- Carries and turns a food drum between two walls of a small oven, and is also used alone for roasts.
- Datum: the driven tip.
- Drive socket: takes a plain 5 mm square end.
- Hanger: an open slot for a round journal, 3 mm diameter and 3 mm between shoulders, its middle at 221 mm. The shoulders must stop end travel both ways. There is 6 mm of room beyond the middle.
- Drum: slides on from either end through 5.2 mm square holes and is clamped by a screw on one flat. Its end walls sit about 40 and 191 mm from the datum.
- Load: 12 N of drum and food, 0.26 N·m of torque.
- Dry running at 2 to 6 rpm, 220 °C, dishwasher.
- Yearly need: 100,000.

The socket and the drum's holes both want a 5 mm square, so I start from drawn square bar in stainless 304 and leave its faces alone. Strength is no problem: about 6 N at each end, on a lever of 40 mm, gives 240 / 20.8 = 12 MPa.

The bar is sawn to 225 mm and the journal is grooved into it on a lathe, 3 mm in diameter and 3 mm long. What remains beyond is a 2.5 mm head, still square. It keeps the bar in the hanger on one side, as the square shoulder does on the other, and it passes through the drum's holes because it is no larger than the bar. A head larger than the bar would not.

Both ends, and both sides of the groove, are chamfered down to a 5.2 mm circle. That takes off only the corners, which helps the bar find the socket and the square holes, and leaves nearly the full face as a shoulder.

CAD program (FreeCAD, mm):

```python
"""Spit. Square bar along z, from the head at z = 0 to the drive end."""

import FreeCAD as App
import Part
from FreeCAD import Vector

SPIT_L = 225
SPIT = 5
SPIT_CORNER = 0.5
HEAD_L, NECK_L, NECK_D = 2.5, 3, 3
SPIT_END_D, SPIT_CHAMFER = 5.2, 0.9  # the turned chamfers take off only the bar's corners

top, low, neck = SPIT_END_D / 2 + SPIT_CHAMFER, SPIT_END_D / 2, NECK_D / 2
shoulder = HEAD_L + NECK_L

profile = [
    (0, 0), (low, 0), (top, SPIT_CHAMFER), (top, HEAD_L - SPIT_CHAMFER), (low, HEAD_L), (neck, HEAD_L), (neck, shoulder), (low, shoulder),
    (top, shoulder + SPIT_CHAMFER), (top, SPIT_L - SPIT_CHAMFER), (low, SPIT_L), (0, SPIT_L), (0, 0),
]
turned = Part.Face(Part.makePolygon([Vector(x, 0, z) for x, z in profile])).revolve(Vector(0, 0, 0), Vector(0, 0, 1), 360)

bar = Part.makeBox(SPIT, SPIT, SPIT_L, Vector(-SPIT / 2, -SPIT / 2, 0))
corners = [e for e in bar.Edges if e.BoundBox.ZLength > SPIT_L / 2]
spit = bar.makeFillet(SPIT_CORNER, corners).common(turned)

result = spit
Part.show(result)
```
